The pointer of a measuring head shows through a slot in its scale plate. Dust and fingers must stay out of the slot, and the pointer must stay readable.

- The slot is 106 x 4 mm with round ends.
- Behind the plate, the cover has a window of 115 x 11 mm, also round-ended and on the same centre, 2.2 mm deep.
- The pointer passes 3.7 mm behind the plate's rear face and must never touch.
- Load: a fingertip pressing through the slot.
- Indoors, wiped now and then.
- Yearly need: 120.

Clear acrylic sheet, cut by laser, does this without a tool, and the beam leaves a clean edge.

The pane is 2 mm thick. It stays inside the 2.2 mm depth of the window and leaves 1.7 mm to the pointer. A 4 mm pane would hit it.

The outline is 114 x 10 mm with round ends, half a millimetre smaller all round than the window. Round the slot this leaves a land of 3 mm along the sides and 4 mm at the ends, where the pane is bonded to the rear of the scale plate. A finger in the 4 mm slot presses on a strip held closely on both sides, so it hardly bends. It pushes the pane away from the plate, though, so the bond alone holds it. If 50 N falls on only 15 mm of the two side lands, that is 50 / (2 x 3 x 15) = 0.6 N/mm², which a two-part acrylic glue bears easily.

The part in OpenSCAD (millimetres):

```openscad
// Scale pane, drawn where it sits in the measuring head: x along the slot, y to the rear, z up.
// The plate's rear face lies at y = -123.2, and the slot's centre at x = 0, z = 72.

$fn = 96;

function both(half, middle = 0) = [middle - half, middle + half];

DRIVE_FRONT = -125;
SCALE_Z = 72;
SCALE_PANEL_T = 1;
SCALE_L = 100;
SCALE_YS = both(SCALE_PANEL_T / 2, DRIVE_FRONT + 1.3);

// shuts the pointer's slot
PANE_L = SCALE_L + 14;
PANE_W = 10;
PANE_T = 2;

// Round-ended slot, centred, with its length along x.
module slot(length, width) {
    hull()
        for (x = both((length - width) / 2))
            translate([x, 0])
                circle(d = width);
}

translate([0, SCALE_YS[1] + PANE_T, SCALE_Z])
    rotate([90, 0, 0])
        linear_extrude(height = PANE_T)
            slot(PANE_L, PANE_W);
```
